Please design the foot under each side wall of a circuit breaker's welded housing. It joins the wall to two bosses that stand on the chassis.

Measure x inward from the wall's outer face and y forward from the rear apron's inner face. The wall is 3 thick and ends at y 381. The bosses have 16 mm spigots, 10 long, above 24 mm flanges, at x 19, y 39 and 297. The front sill lies on top from y 349 forward and reaches out to x 7. Bolts with 16 mm heads are put in from below at x 40, y 47 and 127; heads and key must pass, and so must their 23 mm washers, which can be shifted 3 inward on the way.

With all it carries, the housing puts up to 126 kg on four bosses, so 310 N each. Indoor use. Left and right should be one piece. We need 2,400 a year.

This is a flat plate, so I cut it by laser from 5 mm mild steel; it is welded in and coated with the housing. The load is small: 310 N at 16 mm from the wall's inner face, taken by only 24 mm of width, gives 4,960 / 100 = 50 MPa.

The pole bolts set the width at the rear. Their heads begin at x 32, so the plate is 31 wide there, which is also flush with the boss flange. From y 167 to 277 it widens to 46, which gives the sill 39 mm to be welded to. The two holes are 16.2 for the 16 mm spigots, so the bosses locate themselves before welding. With no bends and no countersinks, the same plate turned over serves the other side.

The model, in CadQuery:

```python
"""Foot. x runs outward from the breaker's middle, with the wall's outer face at x 295; the rear apron's inner face is at y -87, and z 0 is the middle of the plate's thickness."""

import cadquery as cq

SIDES = (-1, 1)
SIDE_X = 295
PLATE_T = 3
REAR_Y = -90
SIDE_FRONT_Y = 294
FOOT_T, FOOT_W, FOOT_TAPER_Y = 5, (31, 46), (80, 190)  # narrow beside the poles' bolts, wide under the sill
FOOT_BOSS = (24, 16, 15)
CHASSIS_BOLTS = [(s * 276, y) for s in SIDES for y in (-48, 210)]  # the bosses' centres; the last two are this foot's

rear, (narrow, wide) = REAR_Y + PLATE_T, (SIDE_X - width for width in FOOT_W)

result = (
    cq.Workplane("XY")
    .polyline([
        (SIDE_X, rear),
        (narrow, rear),
        (narrow, FOOT_TAPER_Y[0]),
        (wide, FOOT_TAPER_Y[1]),
        (wide, SIDE_FRONT_Y),
        (SIDE_X, SIDE_FRONT_Y),
    ])
    .close()
    .pushPoints(CHASSIS_BOLTS[2:])
    .circle((FOOT_BOSS[1] + 0.2) / 2)
    .extrude(FOOT_T / 2, both=True)
)
```
